We are building a hollow motor into an electric cylinder, and this is the iron that carries its winding. It must give 7.7 N m continuously and about 14 N m in peaks, and pass heat and torque to the aluminium housing.

Inside it turns a rotor with ten magnet poles, 120 mm long and 67.5 mm across its glass band; leave 0.5 mm of air all round. The winding has twelve coils, one to a tooth, each of 32 turns of 1.06 mm copper wire, laid by needle from the bore side. Copper should fill less than half of a slot.

The housing's bore is 100 mm, tolerance 0 to -0.035 mm, and ends at the rear in a shoulder of 96 mm bore. The seat is 133 mm long, and 13 mm of it at the front belongs to the end turns and the resin over them. A switch trips the motor at 100 °C, and the core must still sit tight then. We wind in our own shop, 600 motors a year.

The field in the iron alternates as the poles pass, so the core is a stack of thin insulated sheets. They are stamped from 0.35 mm M270-35A and interlocked to 120 mm, the length of the magnets. The bore is 68.5 mm.

The twelve teeth are 8 mm wide with parallel sides, so the flux meets the same section all along. It splits two ways behind each tooth, and the 4.3 mm yoke is just over half a tooth. Each slot has about 130 mm². Its 64 wires take 56 mm², a fill of 0.43. The 3 mm mouths let the needle in, and an epoxy coat insulates the slots.

The outside is ground to 100.1 mm, +0.022/0, which is 0.10 to 0.16 mm over the housing's bore. From 25 to 100 °C the aluminium outgrows the steel by 11e-6 x 100 x 75 = 0.08 mm, so the grip remains. For assembly the housing is heated to 150 °C, which opens its bore by 0.29 mm.

The part in FreeCAD (millimetres):

```python
"""Stator core."""

import FreeCAD as App
import Part
from FreeCAD import Vector

CORE_TIGHT = 0.1
CORE_D = 100
CORE_BORE = 68.5
CORE_L = 120
SLOTS, TOOTH_W, SLOT_IN, SLOT_OUT, SLOT_MOUTH = 12, 8, 72, 91.5, 3

Z = Vector(0, 0, 1)


def polar_boxes(radius, length, width, start=0):
    """Boxes of the core's height, centred on a circle and pointing outwards."""
    box = Part.makeBox(length, width, CORE_L, Vector(radius - length / 2, -width / 2, 0))
    return [box.rotated(Vector(), Z, start + i * 360 / SLOTS) for i in range(SLOTS)]


def slots():
    """The rooms between the stator's parallel-sided teeth."""
    rooms = Part.makeCylinder(SLOT_OUT / 2, CORE_L)
    rooms = rooms.cut(Part.makeCylinder(SLOT_IN / 2, CORE_L))
    return rooms.cut(polar_boxes(CORE_D / 2, CORE_D / 2, TOOTH_W))


# The bore's seam lies in a slot mouth, so every tooth tip is one face
bore = Part.makeCylinder(CORE_BORE / 2, CORE_L).rotated(Vector(), Z, 180 / SLOTS)

core = Part.makeCylinder((CORE_D + CORE_TIGHT) / 2, CORE_L).cut(bore)
core = core.cut(slots())
core = core.cut(polar_boxes(SLOT_IN / 2, SLOT_IN - CORE_BORE + 2, SLOT_MOUTH, 180 / SLOTS))

result = core
Part.show(result)
```
